Hold a small ball bearing in its seat at the front end of a robot's forearm. The bearing is 20 × 32 × 7 mm, and its outer ring lies flush with the floor around it; that floor is the datum. A spring at the far end of the shaft pushes the bearing forward, out of its seat, with up to 140 N.

The floor is a round recess 52 mm across, centred on the shaft, with four M4 threads 10 mm deep on a 41 mm circle. A pinion 19.2 mm across turns with the shaft through the middle. Gears start 12 mm in front of the floor, so everything, screw heads included, has to stay below that. The outer ring may be touched, the inner one not. The room is filled with oil. 100 are needed a year.

A flat washer with four holes does this job, so I cut it by laser from 1.52 mm S235 sheet; there is nothing to machine.

The hole in the middle is 29 mm. It overlaps the 32 mm ring by 1.5 mm all round, stays off the inner ring and lets the pinion through with almost 5 mm to spare on each side. The outside is 50 mm, which drops into the 52 mm recess with 1 mm of play.

The 140 N spreads over four screws, 35 N each, only 4.5 mm outside the ring's edge, so the thin sheet is stiff enough. The 4.5 mm holes leave 2.25 mm of metal to the rim. With low button heads the whole stands less than 4 mm off the floor.

CAD program (build123d, mm):

```python
"""Bearing keeper."""

import math
from build123d import *

CLEAR = {3: 3.4, 4: 4.5, 5: 5.5, 6: 6.6, 8: 9, 10: 11, 12: 13.5, 16: 18}
MIDDLE = (0, 0)


def polar(radius, angle, about=(0, 0)):
    return about[0] + radius * math.cos(math.radians(angle)), about[1] + radius * math.sin(math.radians(angle))


def bolt_circle(diameter, count, start=0, about=(0, 0)):
    return [polar(diameter / 2, start + 360 * k / count, about) for k in range(count)]


def flat_piece(outline, thickness, *holes):
    """A piece cut from sheet, with holes given as (places, diameter)."""
    with BuildPart() as plate:
        with BuildSketch():
            add(outline)
            for points, diameter in holes:
                with Locations(*points):
                    Circle(diameter / 2, mode=Mode.SUBTRACT)
        extrude(amount=thickness, dir=(0, 0, 1))
    return plate.part


KEEPER, KEEPER_SCREWS = (50, 29), bolt_circle(41, 4, 45)
RETAINER_SHEET = 1.52

result = flat_piece(Face(Wire.make_circle(KEEPER[0] / 2)), RETAINER_SHEET, ([MIDDLE], KEEPER[1]), (KEEPER_SCREWS, CLEAR[4]))
```
